A three-position selector in a hand hoist's handle is held by a sprung plunger. Design the plunger. Distances are from the selector's shaft.

- It presses on the tail of a hardened pawl. In the middle position it rests 10.5 mm from the shaft, in a shallow notch between two crests about 3 mm apart. To either side it bears on flanks that lean up to 25°.
- Travel: from the middle position about 0.8 mm toward the shaft and 0.5 mm away from it, 1.3 mm in all.
- Guide: a slot 9.8 mm wide from 13.5 to 48.5 mm, between two walls 10 mm apart. The slot's closed end is the spring's seat.
- Spring: 9 mm outside, 0.9 mm wire, about 17 N when 14 mm long. It must stay centred on the plunger.
- Grease, some dust, -10 to 50 °C; thousands of clicks.
- 20,000 a year.

The flanks push the nose sideways with up to 17 x tan 25° = 8 N, so the plunger needs a long guide and a hard nose.

It is a plain round piece, cold headed from 16MnCr5 and case hardened to 58 HRC. The body is 9.6 mm across, which leaves 0.2 mm in the slot, and being round it can't go in at a wrong angle. The main length is 24 mm. That leaves 14 mm for the spring, and about 20 mm of full diameter in the slot, twice the width, so the plunger doesn't cock and stick.

The nose is a 2 mm radius, small enough to settle between the crests. A steep cone behind it widens quickly to the full body.

At the back a 6.6 mm spigot, 3.5 mm long, enters the spring's 7.2 mm bore and keeps it central; the step round the spigot is the spring's seat. A black finish and the grease are enough protection inside the handle.

CAD program (FreeCAD, mm):

```python
"""Plunger. The nose's tip is at the origin, 10.5 mm from the selector's shaft in the middle position; z runs away from the shaft."""

import FreeCAD as App
import Part
from FreeCAD import Vector

PLUNGER_D = 9.6
PLUNGER_L = 24
PLUNGER_NOSE = 2


def turned(profile):
    """A solid about z from its half section (r, z)."""
    points = [Vector(r, 0, z) for r, z in profile]
    face = Part.Face(Part.makePolygon(points + points[:1]))
    return face.revolve(Vector(0, 0, 0), Vector(0, 0, 1), 360)


PLUNGER_BODY = [(PLUNGER_NOSE, PLUNGER_NOSE + 0.3), (PLUNGER_D / 2, 4.3), (PLUNGER_D / 2, PLUNGER_L), (3.3, PLUNGER_L), (3.3, PLUNGER_L + 3), (2.8, PLUNGER_L + 3.5), (0, PLUNGER_L + 3.5)]

plunger = turned([(0, 0), (PLUNGER_NOSE, 0), *PLUNGER_BODY])
tip_edges = [e for e in plunger.Edges if abs(e.CenterOfMass.z) < 1e-6]
result = plunger.makeFillet(PLUNGER_NOSE - 0.01, tip_edges)
Part.show(result)
```
